- Carries the pump and the camera under the nose of a spraying drone.
- Datum: the floor's underside, on the drone's centreline, below the middle of the frame's front member.
- Fixing points above, with M3 threads: ±39 mm across at the datum, and ±39 mm across 55 mm behind it.
- A manifold, 46 mm wide, hangs under the bracket from 11 mm behind to 34 mm ahead; its two M3 screws go up through the bracket at the datum, ±17 mm across.
- Pump: 0.4 kg, its flat back 69 mm behind the datum, with M4 threads at ±37 mm, 75.5 and 145.5 mm down. Its weight is centred about 110 mm down.
- Camera: back face 41 mm ahead, M3 threads at ±22 mm, 66.5 mm down.
- Pump cables need tying near the pump.
- Landings of 3 g; spray and wash water.
- 600 a year.

Pump and camera both want an upright face, at different depths, below one flat floor. A single strip of 3 mm 5052, cut by laser and folded down at both ends, gives all three faces. This alloy folds well at a radius equal to its thickness.

The long leg is 90 mm wide and reaches 157.5 mm down, past the pump's lower screws. The short leg is 58 mm wide and ends just below the camera's screws. Two 8 mm holes in the long leg let a driver reach those screws from behind, as long as the pump is off: its motor stands in front of the holes.

Windows take weight out of the legs, and two slots in the long one hold cable ties. Beside the slots 58 mm of width is left, or 87 mm³. At 3 g the pump pushes with 12 N, 86 mm lower: 12 MPa. The sheet is anodised against the spray.

The model, in OpenSCAD:

```openscad
// Nose bracket. Hangs under the floor, whose underside lies on z = 0: the pump on its long leg, the camera on its short one. x points to the nose, and the brief's datum lies at x = 256

$fn = 96;

FRAME_Z = 512;
FRAME_H = 40;
UNDER = FRAME_Z - FRAME_H / 2;
FRONT_MEMBER_X = 256;
SHEET = 1.5;
BRACKET_T = 3;
FLOOR = UNDER - SHEET;
PUMP_Z = 328;
PUMP_PLATE_X = 187;
PUMP_SCREWS = [for (y = [-37, 37], z = [345, 415]) [y, z]];
MANIFOLD_X = 274;
MANIFOLD_SCREWS = [[-18, -17], [-18, 17]];
BRACKET_W = 90;
CAMERA_LEG_W = 58;
BRACKET_TO_FLOOR = [for (y = [-39, 39]) [201, y]];
BRACKET_TO_MEMBER = [for (y = [-39, 39]) [FRONT_MEMBER_X, y]];
CAMERA_X = 297;
CAMERA_Z = 424;
CAMERA_SCREW_Y = 22;
BOTH = [1, -1];
eps = 0.01;

UNDER_MEMBER = concat(BRACKET_TO_MEMBER, [for (p = MANIFOLD_SCREWS) [MANIFOLD_X + p[0], p[1]]]);

rear = PUMP_PLATE_X - BRACKET_T;
front = CAMERA_X;
rear_end = PUMP_Z + 5 - FLOOR;
front_end = CAMERA_Z - 8 - FLOOR;

function across(width) = [-width / 2, width / 2];

// A rectangle with round corners, given by its two spans.
module rectangle(xs, ys, radius) {
    offset(r = radius) offset(delta = -radius)
        translate([min(xs), min(ys)])
            square([max(xs) - min(xs), max(ys) - min(ys)]);
}

// The section of the bent sheet, with x along the part and y up.
module folded() {
    low = rear_end - 20;
    middle = (rear + front) / 2;
    difference() {
        rectangle([rear, front], [low, 0], 2 * BRACKET_T);
        rectangle([rear + BRACKET_T, front - BRACKET_T], [low, -BRACKET_T], BRACKET_T);
        // the ends of the long leg and the short one
        translate([rear - 1, low - 1]) square([middle - rear + 1, rear_end - low + 1]);
        translate([middle - 1, low - 1]) square([front - middle + 2, front_end - low + 1]);
    }
}

// Rounded windows right through, along z or along x.
module window_z(xs, ys, radius = 4) {
    linear_extrude(800, center = true) rectangle(xs, ys, radius);
}

module window_x(ys, zs, radius = 4) {
    rotate([90, 0, 90]) linear_extrude(800, center = true) rectangle(ys, zs, radius);
}

// Holes through the sheet, from its face at the given point.
module drill_down(x, y, d) {
    translate([x, y, -BRACKET_T - eps]) cylinder(d = d, h = BRACKET_T + 2 * eps);
}

module drill_aft(x, y, z, d) {
    translate([x + eps, y, z]) rotate([0, -90, 0]) cylinder(d = d, h = BRACKET_T + 2 * eps);
}

difference() {
    rotate([90, 0, 0]) linear_extrude(BRACKET_W, center = true) folded();

    for (s = BOTH) {
        window_z([CAMERA_X - 24, CAMERA_X + 9], [s * CAMERA_LEG_W / 2, s * BRACKET_W]);
        window_x([s * 5, s * 27], [-138, -76]);
        window_x([s * 30, s * 36], [-62, -24], 2);  // for cable ties
    }
    window_x(across(20), [-46, -18]);

    for (p = concat(BRACKET_TO_FLOOR, UNDER_MEMBER)) drill_down(p[0], p[1], 3.8);
    for (p = PUMP_SCREWS) drill_aft(PUMP_PLATE_X, p[0], p[1] - FLOOR, 4.5);

    // the camera's screws and their driver
    for (s = BOTH, b = [[CAMERA_X, 3.4], [PUMP_PLATE_X, 8]])
        drill_aft(b[0], s * CAMERA_SCREW_Y, CAMERA_Z - FLOOR, b[1]);
}
```
